This part joins a servo motor's front flange to its rear shield, 68 mm apart, flush with their 130 mm square. It grips the stator against 14.3 N m, carries off its heat and keeps out spray. From the front end, seen from behind: the steel core, 120.11 mm across when free, lies from 12 to 62 mm; 123.92 mm spigots, 5.5 mm long, each with an O-ring of 1.8 mm cord that seals against its socket, enter both ends; M5 tie screws pass 58 mm right and 36 mm up, and at each quarter turn from there; M8 bolts with 16 mm washers go into the flange from behind, on a 145 mm circle at 45°. On top come a connector box (M3 screws 15 mm either side, at 13.5 and 55.5 mm), an M4 earth screw at 22.9 mm, a lead bush for an 11 x 14 mm window at 41 mm, and a 3 mm core guide pin at 46.5 mm, 9.5 mm left. Yearly need: 10,000.

One section serves the whole length, so the part is sawn from a 6063-T6 extrusion, which conducts heat well and needs no draft. Cut-back corners clear the bolts' washers by 0.27 mm. Their 8 mm inner radius is essential: a sharp corner would lie 60.8 mm from the axis, inside the 61.9 mm socket.

The core's seat is bored to 119.92 mm, a shrink of 0.19 mm. Heat to 100 °C takes 0.11 mm of it and leaves 0.08 mm. A 118 mm bore in front forms the stop at 12 mm. The shrink also opens the end sockets, so they are bored to 123.89 and 123.84 mm, under the spigots' size; the first pieces must confirm this.

The box's M3 holes are blind, with 1.4 mm of wall left, so spray can't follow the threads. Eight 5.5 mm holes run through the section; the tie screws use four.

The part in build123d (millimetres):

```python
"""Housing, built about Z from its front end at z = 0 to the rear, with Y up.

A size named ..._AT is a depth behind the motor's mounting face, which lies FLANGE_T in front of that end.
"""

import math
from build123d import *

PITCH = {3: 0.5, 4: 0.7, 5: 0.8, 6: 1.0}
CLEARANCE = {3: 3.4, 4: 4.5, 5: 5.5}
LEAD_IN = 0.5
FRAME = 130
FLANGE_T = 14
RELIEF, RELIEF_R, EAR_R = 43, 8, 2.5  # corner reliefs behind the bolt holes, with room for ISO 7089 washers
SHIELD_AT = 82
HOUSING_L = SHIELD_AT - FLANGE_T
HOUSING_BORE = 118
SPIGOT_D = 124
SOCKET_H = 6
FRONT_SOCKET_D, REAR_SOCKET_D = 123.89, 123.84  # as bored; the stator, shrunk in first, opens both to a slip fit on the spigots
TIE_X = 58
TIE_Y = 36
WINDOW_W, WINDOW_L, WINDOW_R, WINDOW_AT = 11, 14, 3.5, 55  # for the phase leads
CORE_AT = 26
SEAT_D = 119.92
STATOR_PIN, STATOR_PIN_AT = (3, 8, 0.6), 60.5  # steers the core into the hot housing: diameter, length, wall
NOTCH_V = 9.5
LEAD_PITCH = 2.2
BOX_AT = 48.5
BOX_SCREW_X, BOX_SCREW_Y = 15, 21
BOX_THREAD = 4.5
POWER_PIN_R = 5.5
EARTH_REACH = 6.5
LUG_TURN = math.degrees(math.asin(LEAD_PITCH / EARTH_REACH))  # brings the lug's barrel under its lead
EARTH_AT = BOX_AT - POWER_PIN_R - EARTH_REACH * math.cos(math.radians(LUG_TURN))
UP, DOWN = (Align.CENTER, Align.CENTER, Align.MIN), (Align.CENTER, Align.CENTER, Align.MAX)


def polar(radius, angle):
    return (radius * math.cos(math.radians(angle)), radius * math.sin(math.radians(angle)))


def turned_by(point, angle):
    c, s = polar(1, angle)
    return (point[0] * c - point[1] * s, point[0] * s + point[1] * c)


def corners(x, y):
    return [(x, y), (-x, y), (-x, -y), (x, -y)]


TIES = [turned_by((TIE_X, TIE_Y), 90 * k) for k in range(4)]
FREE_EARS = [turned_by((TIE_X, -TIE_Y), 90 * k) for k in range(4)]


def outline(points, plane=Plane.XY):
    """A closed outline; a third number rounds that corner."""
    with BuildSketch(plane) as sketch:
        with BuildLine():
            Polyline(*[p[:2] for p in points], close=True)
        make_face()
        for x, y, radius in (p for p in points if len(p) == 3):
            fillet(sketch.vertices().sort_by_distance((x, y, 0))[0], radius)
    return sketch.sketch


def half_section(points):
    """Points (radius, z), to be revolved about Z."""
    return outline(points, Plane.XZ)


def tapped(size, depth):
    """A blind tapped hole at the current locations, drilled one and a half pitches deeper."""
    Cylinder(size / 2, depth, align=DOWN, mode=Mode.SUBTRACT)
    Cylinder((size - PITCH[size]) / 2, depth + 1.5 * PITCH[size], align=DOWN, mode=Mode.SUBTRACT)


def body_corners():
    """The body's section: a square with its corners relieved."""
    quarter = [(FRAME / 2, RELIEF, EAR_R), (RELIEF, RELIEF, RELIEF_R), (RELIEF, FRAME / 2, EAR_R)]
    return [(*(round(v, 6) for v in turned_by(p, 90 * k)), p[2]) for k in range(4) for p in quarter]


front, rear, mouth = FRONT_SOCKET_D / 2, REAR_SOCKET_D / 2, SPIGOT_D / 2 + LEAD_IN
seat, shoulder = SEAT_D / 2, CORE_AT - FLANGE_T
top = Plane(origin=(0, FRAME / 2, -FLANGE_T), x_dir=(-1, 0, 0), z_dir=(0, 1, 0))
with BuildPart() as housing:
    extrude(outline(body_corners()), amount=HOUSING_L, dir=(0, 0, 1))
    with Locations(*TIES, *FREE_EARS):
        Cylinder(CLEARANCE[5] / 2, HOUSING_L, align=UP, mode=Mode.SUBTRACT)
    revolve(half_section([
        (0, 0), (mouth, 0), (front, 2 * LEAD_IN), (front, SOCKET_H), (HOUSING_BORE / 2, SOCKET_H), (HOUSING_BORE / 2, shoulder),
        (seat, shoulder), (seat, HOUSING_L - SOCKET_H - LEAD_IN), (seat + LEAD_IN, HOUSING_L - SOCKET_H), (rear, HOUSING_L - SOCKET_H),
        (rear, HOUSING_L - 2 * LEAD_IN), (mouth, HOUSING_L), (0, HOUSING_L)]), Axis.Z, mode=Mode.SUBTRACT)
    with BuildSketch(top):
        with Locations((0, WINDOW_AT)):
            RectangleRounded(WINDOW_W, WINDOW_L, WINDOW_R)
        with Locations((0, EARTH_AT)):
            Circle(4 / 2)  # M4 for the earth screw
        with Locations((NOTCH_V, STATOR_PIN_AT)):
            Circle(STATOR_PIN[0] / 2)
    extrude(amount=-FLANGE_T, mode=Mode.SUBTRACT)
    with Locations(top):
        with Locations(*[(x, BOX_AT + y) for x, y in corners(BOX_SCREW_X, BOX_SCREW_Y)]):
            tapped(3, BOX_THREAD)

result = housing.part
```
